- Carries one side's suspension arm on a rover's body and links it to a differential gear. Two a year.
- Positions run outward from the rover's mid-plane, where the opposite shaft begins at -1 mm.
- Gear: 20 mm bore from 1 to 22, with a 4 mm cross hole at 5.5.
- Bearings 20 x 32 x 7 at 22 to 29 and 186 to 193.
- Angle sensor: its rotor grips a 22 mm diameter from 156 to 164.5.
- Arm: 20 mm bores between 197 and 278, with a 6 mm cross hole at 254. An M20 x 1 ring nut sits at 272 to 278.
- Load: 178 N upward, 414 mm from the mid-plane; about 12 N m of torque to the gear. The arm swings 15 degrees each way.
- The whole rover is fighting for mass.

Bending at the outer bearing governs: 178 N x 224 mm = 40 N m. The bearings and bores fix 20 mm outside. With a 16 mm bore the section modulus is 464 mm3, so the stress is 86 MPa. Heat-treated 42CrMo4 tube takes that easily, with margin for jolts, and the bore removes most of a solid bar's weight.

Between the bearings the shaft is 22 mm across, so each inner ring stops on a shoulder and the sensor's rotor finds its seat. The middle needs neither, so from 37 to 149 it is waisted back to 20 mm with 3 mm tapers, which saves about 60 g.

It is turned in a collet, and waisted against the tailstock because it is slender. The 4 and 6 mm cross holes are reamed together with gear and arm, so the pins fit without play.

The model, in CadQuery:

```python
"""Rocker shaft."""

import cadquery as cq

LEAD_IN, TIGHT = 0.4, 0.01  # TIGHT: the interference of a bearing's rings (k5, M7), halved on journals under 10
DOWEL = 6
BEAM_W = 40
LINER_T = 1  # a bonded liner closes each beam's inner side against the 18 N m with which the wheel twists it
REAR_BEAM_X = 197
FRONT_BEAM_X = REAR_BEAM_X + BEAM_W + LINER_T
CROSS_PIN_X = 254
DIFF_HALF = 22
GEAR_PIN_X = 5.5
PILLOW_X = (165, 193)
SHAFT_D, SHAFT_WAIST_D, SHAFT_WAIST_X, SHAFT_TAPER = 22, 20, (34, 152), 3  # waisted between the collars that its bearings stop on

SHAFT_START = 1
SHAFT_END = FRONT_BEAM_X + BEAM_W
COLLAR_X = (DIFF_HALF + 7, PILLOW_X[1] - 7)
JOURNAL_R = (20 + TIGHT) / 2
SHAFT_R = SHAFT_D / 2
WAIST_R = SHAFT_WAIST_D / 2
BORE_R = 16 / 2

# One side of the turned profile; each outside corner that has room is broken.
profile = [
    (BORE_R + LEAD_IN, SHAFT_START),
    (JOURNAL_R - LEAD_IN, SHAFT_START),
    (JOURNAL_R, SHAFT_START + LEAD_IN),
    (JOURNAL_R, COLLAR_X[0]),
    (SHAFT_R - LEAD_IN, COLLAR_X[0]),
    (SHAFT_R, COLLAR_X[0] + LEAD_IN),
    (SHAFT_R, SHAFT_WAIST_X[0]),
    (WAIST_R, SHAFT_WAIST_X[0] + SHAFT_TAPER),
    (WAIST_R, SHAFT_WAIST_X[1] - SHAFT_TAPER),
    (SHAFT_R, SHAFT_WAIST_X[1]),
    (SHAFT_R, COLLAR_X[1] - LEAD_IN),
    (SHAFT_R - LEAD_IN, COLLAR_X[1]),
    (JOURNAL_R, COLLAR_X[1]),
    (JOURNAL_R, SHAFT_END - LEAD_IN),
    (JOURNAL_R - LEAD_IN, SHAFT_END),
    (BORE_R + LEAD_IN, SHAFT_END),
    (BORE_R, SHAFT_END - LEAD_IN),
    (BORE_R, SHAFT_START + LEAD_IN),
]

shaft = cq.Workplane("XZ").polyline(profile).close().revolve(360, (0, 0), (0, 1))
for z, d in ((GEAR_PIN_X, 4), (CROSS_PIN_X, DOWEL)):
    shaft = shaft.cut(cq.Workplane("XZ").center(0, z).circle(d / 2).extrude(SHAFT_D / 2, both=True))

result = shaft
```
